A robot's connector box is a hat-shaped panel of 2 mm mild steel that is screwed against a rubber gasket, and its underside needs closing. From the gasket's face the panel stands 76 mm deep and is 282 mm wide outside, and its two rear flanges, 2 mm thick, reach 162 mm either side of the middle; the gasket runs on below the flanges' lower edge and has to be pressed there too. A 45 g battery sticks to the inside, hands reach under the box when plugging in cables, spray may hit it, and the yearly need is 300.

The part has to close a rectangle and also press a strip of gasket that the panel's flanges don't reach. One flat piece does both. The main area is 76 × 282 mm, in line with the panel's front and sides. At the rear edge two ears, 6 mm deep, run out to 156 mm from the middle, under the flanges. Without them the gasket's lower edge would be loose beyond 141 mm on each side.

The ears end 6 mm short of the flanges' ends, so they don't stick out at the side.

I use 2 mm S235, the same as the panel, because equal thicknesses weld together easily. The battery's weight is negligible. The outline is laser cut, with 2 mm radii at its corners. Hands meet the edges, so they are broken by 0.3 mm with a brush. Powder coating follows the welding, so that it covers the seams.

The part in CadQuery (millimetres):

```python
"""Connector floor. x = 0 is midway along its depth: the gasket's face is at x = -38, the panel's front at x = 38. The panel stands on the upper face, z = 2."""

import cadquery as cq

EDGE_BREAK = 0.3  # all edges of both broad faces are chamfered by this much, as hands meet them
BOX_FACE = 295
GASKET = 1
PANEL_FACE = 372
PANEL_HALF = 141
PANEL_SHEET = 2
FLOOR_EAR = (6, 156)  # width and reach: the floor runs on under the panel's flanges, so that the gasket is pressed all round


def connector_floor_blank():
    edge, (width, reach) = (PANEL_FACE - BOX_FACE - GASKET) / 2, FLOOR_EAR
    half = [(edge, PANEL_HALF), (width - edge, PANEL_HALF), (width - edge, reach), (-edge, reach)]
    corners = [(x, hand * y) for hand in (1, -1) for x, y in half[::hand]]
    return cq.Workplane("XY").polyline(corners).close().extrude(PANEL_SHEET).edges("|Z").fillet(2)


floor = connector_floor_blank().faces("|Z").edges().chamfer(EDGE_BREAK)

result = floor
```
